- Closes the front of a 32 mm air cylinder, guides the rod and stops the piston.
- Datum: the tube's front face, where the cover's flat rear face also lies.
- Behind it: a tube seat of 34 mm, 5 mm deep, to be sealed with an O-ring 31 x 1.5. Air enters from a hole in the tube's wall, 5.7 to 7.7 mm behind.
- Ahead of it: the cover's 24 mm bore, 1.5 mm long, needs centring. Beyond is room 25.1 mm across, up to 4.7 mm ahead.
- Rod: 15.92 mm. Its seal needs a groove 21 mm across and 4.5 mm long.
- Piston: a recess 22 mm across and 3 mm deep, whose floor must stop 10.0 ±0.05 mm behind the datum. Air should then reach most of its face.
- Loads: 1.0 MPa, 1000 N at the stop with 0.15 J blows, and about 30 N across the guide's front edge.
- 50,000 a year.

Guide, centring nose and rim must share one axis, so I turn them in one chucking, from aluminium 6061. Hard anodising lets the rod run directly on it and saves a bush.

The rod seal sits in the nose, which reaches 4.5 mm forward into the cover. That leaves 8.3 mm of guide behind it. The guide's boss, 21 mm across, enters the piston's recess, and the space round it leads the air in.

The boss narrows to 19.4 mm at its end. The stop then covers little of the piston: 508 of 603 mm² get air at once. The contact ring has about 79 mm², so 1000 N is 13 MPa.

The rim is 4.9 mm long in a 5 mm seat, so the cover closes on the tube and not on the collar. The gasket's groove is 31.6 mm across, which squeezes the 1.5 mm cord by 20%.

The part in FreeCAD (millimetres):

```python
"""Collar.

It lies along X, which points to the rear, with its origin on the axis in the nose's front face; the tube's front face, the datum, is at x = 4.5.
"""

import FreeCAD as App
import Part
from FreeCAD import Vector

ROD_D = 16
SEAT_D, COLLAR_SEAT_L = 34, 5  # for the collar
BREAK = 0.3  # chamfer on edges that lead a piece in
NOSE_D, NOSE_L = 24, 4.5
SPIGOT_PLAY = 0.1
RIM_FLOAT = 0.1  # the rim is shorter than its seat, so that the screws draw the cover onto the tube
GUIDE_BOSS_D, GUIDE_BOSS_L = 21, 5  # the room round it leads air from the front port to the piston
STOP_D = 19.4  # the boss's narrow end is the front stop: the piston's face stays 2 mm clear, so that the air reaches 84% of its area at once
GUIDE_BREAK = 0.2  # on the guide's front edge
GASKET_GROOVE_D, GASKET_GROOVE_W = 31.6, 2
NOSE_WALL, NOSE_HOLE_D = 1.2, 16.4
ROD_SEAL_GROOVE_D, ROD_SEAL_GROOVE_W = 21, 4.5
RIM_END_X = NOSE_L + COLLAR_SEAT_L - RIM_FLOAT
COLLAR_L = NOSE_L + COLLAR_SEAT_L + GUIDE_BOSS_L
GASKET_X = NOSE_L + COLLAR_SEAT_L / 2


def half_section(*points):
    """A closed outline through (x, diameter) points, to be revolved about X."""
    corners = [Vector(x, d / 2, 0) for x, d in points]
    return Part.Face(Part.makePolygon(corners + corners[:1]))


nose, rim = NOSE_D - SPIGOT_PLAY, SEAT_D - SPIGOT_PLAY
seal_end = NOSE_WALL + ROD_SEAL_GROOVE_W
collar = half_section(
    (0, NOSE_HOLE_D), (0, nose - 2 * BREAK), (BREAK, nose), (NOSE_L, nose), (NOSE_L, rim - 2 * BREAK), (NOSE_L + BREAK, rim),
    (RIM_END_X - BREAK, rim), (RIM_END_X, rim - 2 * BREAK), (RIM_END_X, GUIDE_BOSS_D),
    (COLLAR_L - (GUIDE_BOSS_D - STOP_D) / 2, GUIDE_BOSS_D), (COLLAR_L, STOP_D), (COLLAR_L, ROD_D + 2 * BREAK), (COLLAR_L - BREAK, ROD_D),
    (seal_end + GUIDE_BREAK, ROD_D), (seal_end, ROD_D + 2 * GUIDE_BREAK), (seal_end, ROD_SEAL_GROOVE_D),
    (NOSE_WALL, ROD_SEAL_GROOVE_D), (NOSE_WALL, NOSE_HOLE_D)).revolve(Vector(0, 0, 0), Vector(1, 0, 0), 360)
# Groove for the gasket
a, b = GASKET_X - GASKET_GROOVE_W / 2, GASKET_X + GASKET_GROOVE_W / 2
groove = half_section((a, GASKET_GROOVE_D), (b, GASKET_GROOVE_D), (b, SEAT_D), (a, SEAT_D)).revolve(Vector(0, 0, 0), Vector(1, 0, 0), 360)
collar = collar.cut(groove)

result = collar
Part.show(result)
```
